This part joins one arm of a quadcopter to its body. Take x outward along the arm from the body's corner face, and z from the arm's axis. Two body plates lie against it at z = +32 and z = −48, each with M4 screws at x = −34 and −14, y = ±12. A root tube, 45 mm outside, starts at x = −40 and runs outward; it has 3 mm cross holes in both sides at x = −24 to fix its angle. The hinge barrel, 52 mm outside, surrounds the tube from x = 3 outward and must stop there. The body's walls leave a gap 66.6 mm wide at the corner, which the part closes against spray; a wall's lip lies from x = −2.8 inward. A gust lifts the rotor, 562 mm beyond the face, with 190 N. We need 400 a year.

The gust gives 190 × 0.586 = 111 N m at the middle of the screws. Over the 80 mm between the plates that is 1.4 kN at each, so I mill one solid piece from 7075-T6 and tap it for four M4 screws at top and bottom. The threads are 9.2 mm deep; the upper ones stop just short of the tube's bore.

That bore is 45.3 mm, which leaves a 0.15 mm glue line over 43 mm of length. Two 3 mm holes take pins that hold the tube's angle while the glue sets. A 62 mm collar, bored 52.2 mm and 13 mm deep, receives the barrel, and its floor at x = 3 is the stop.

A 2.5 mm flange, 66 mm wide, closes the corner and stays in front of the wall's lip. The 33 mm wide foot does little in its middle, so a 16 mm blind hole and two side scallops take metal out there.

The model, in FreeCAD:

```python
"""Root socket."""

import math
import FreeCAD as App
import Part
from FreeCAD import Vector

ARM_Z = 604  # height of the arms' axes
PLATE = 3
TUBE_D = 45
TUBE_SEAT = TUBE_D + 0.3
PITCH = {2.5: 0.45, 3: 0.5, 4: 0.7, 6: 1.0}  # ISO coarse threads
DRILL_POINT = 140
LOWER_Z, DECK_H = 553, 80
DECK_Z = LOWER_Z + PLATE
UPPER_Z = DECK_Z + DECK_H
SOCKET_L, SOCKET_OD, SOCKET_FOOT = 40, 50, 33
SOCKET_LOW, SOCKET_HIGH = DECK_Z - ARM_Z, UPPER_Z - ARM_Z
SOCKET_FLANGE, SOCKET_FLANGE_T = 66, 2.5
COLLAR_D, COLLAR_BORE, COLLAR_L, COLLAR_DEPTH = 62, 52.2, 16, 13  # the barrel stops on the collar's floor
SOCKET_BOLTS = [(x, y) for x in (-34, -14) for y in (-12, 12)]
SOCKET_PIN_X, SOCKET_THREAD, SOCKET_VOID_Z, SOCKET_VOID_D, SOCKET_VOID_L = -24, 9.2, -35, 16, 34
SOCKET_WAIST_Z, SOCKET_WAIST_D = -28, 13
STUB_PIN_L = 5
UP = Vector(0, 0, 1)
DOWN = Vector(0, 0, -1)
EAST = Vector(1, 0, 0)
WEST = Vector(-1, 0, 0)


def at(x, y, z, up=UP):
    """The place of a screw or hole, with the head's side toward up."""
    return Vector(x, y, z), up


def on(spots, z, up=UP):
    return [at(x, y, z, up) for x, y in spots]


def round_tube(x_sides, x_upright, radius):
    """Screws that point at an arm's axis: from both sides at each of x_sides, from above and below at each of x_upright."""
    return [at(x, k * radius, 0, Vector(0, k, 0)) for x in x_sides for k in (-1, 1)] + [at(x, 0, k * radius, Vector(0, 0, k)) for x in x_upright for k in (-1, 1)]


ROOT_PINS = round_tube([SOCKET_PIN_X], [], SOCKET_OD / 2)
SOCKET_WAISTS = [(y, SOCKET_WAIST_Z) for y in (-SOCKET_FOOT / 2, SOCKET_FOOT / 2)]


def block(x, y, z):
    """A box between pairs of limits."""
    return Part.makeBox(x[1] - x[0], y[1] - y[0], z[1] - z[0], Vector(x[0], y[0], z[0]))


def span(width, centre=0):
    return centre - width / 2, centre + width / 2


def drill(places, d, depth):
    return [Part.makeCylinder(d / 2, depth, p, up * -1) for p, up in places]


def drill_blind(places, d, depth):
    point = d / 2 / math.tan(math.radians(DRILL_POINT / 2))
    tips = [Part.makeCone(d / 2, 0, point, p - up * depth, up * -1) for p, up in places]
    return drill(places, d, depth) + tips


def tap(places, m, depth):
    """A blind thread, with the tap drill's run-on under it."""
    return drill(places, m, depth) + drill_blind(places, m - PITCH[m], depth + 2 * PITCH[m])


def socket_section():
    """The barrel on its upright foot, with the inner corners rounded."""
    foot, barrel, r = SOCKET_FOOT / 2, SOCKET_OD / 2, 7
    # centre of the rounding, which touches the foot's side and the barrel
    cy = foot + r
    cz = math.sqrt((barrel + r) ** 2 - cy ** 2)
    angle = math.atan2(cz, cy)
    rounding = [(cy - r * math.cos(a), cz - r * math.sin(a)) for a in (0, angle / 2, angle)]
    ty, tz = rounding[-1]

    def p(y, z):
        return Vector(-SOCKET_L, y, z)

    # up the +y side, then down the -y side
    curves = []
    for k, start, end in ((1, SOCKET_LOW, SOCKET_HIGH), (-1, SOCKET_HIGH, SOCKET_LOW)):
        curves += [
            Part.LineSegment(p(-k * foot, start), p(k * foot, start)),
            Part.LineSegment(p(k * foot, start), p(k * foot, -k * cz)),
            Part.Arc(*[p(k * y, -k * z) for y, z in rounding]),
            Part.Arc(p(k * ty, -k * tz), p(k * barrel, 0), p(k * ty, k * tz)),
            Part.Arc(*[p(k * y, k * z) for y, z in reversed(rounding)]),
            Part.LineSegment(p(k * foot, k * cz), p(k * foot, end)),
        ]
    return Part.Face(Part.Wire([c.toShape() for c in curves]))


socket = socket_section().extrude(Vector(SOCKET_L, 0, 0))
socket = socket.cut(drill([at(-SOCKET_L, y, z, WEST) for y, z in SOCKET_WAISTS], SOCKET_WAIST_D, SOCKET_L))

flange = block((-SOCKET_FLANGE_T, 0), span(SOCKET_FLANGE), (SOCKET_LOW, SOCKET_HIGH))
collar = Part.makeCylinder(COLLAR_D / 2, COLLAR_L - 1, Vector(0, 0, 0), EAST)
collar_edge = Part.makeCone(COLLAR_D / 2, COLLAR_D / 2 - 1, 1, Vector(COLLAR_L - 1, 0, 0), EAST)
socket = socket.multiFuse([flange, collar, collar_edge]).removeSplitter()

mouth = COLLAR_BORE / 2
floor = COLLAR_L - COLLAR_DEPTH
socket = socket.cut(Part.makeCylinder(TUBE_SEAT / 2, SOCKET_L + COLLAR_L, Vector(-SOCKET_L, 0, 0), EAST))
socket = socket.cut(Part.makeCylinder(mouth, COLLAR_DEPTH, Vector(floor, 0, 0), EAST))
socket = socket.cut(Part.makeCone(mouth, mouth + 0.5, 0.5, Vector(COLLAR_L - 0.5, 0, 0), EAST))

holes = drill_blind([at(-SOCKET_L, 0, SOCKET_VOID_Z, WEST)], SOCKET_VOID_D, SOCKET_VOID_L)
holes += tap(on(SOCKET_BOLTS, SOCKET_HIGH) + on(SOCKET_BOLTS, SOCKET_LOW, DOWN), 4, SOCKET_THREAD)
holes += drill(ROOT_PINS, 3, STUB_PIN_L)
socket = socket.cut(holes)

result = socket.removeSplitter()
Part.show(result)
```
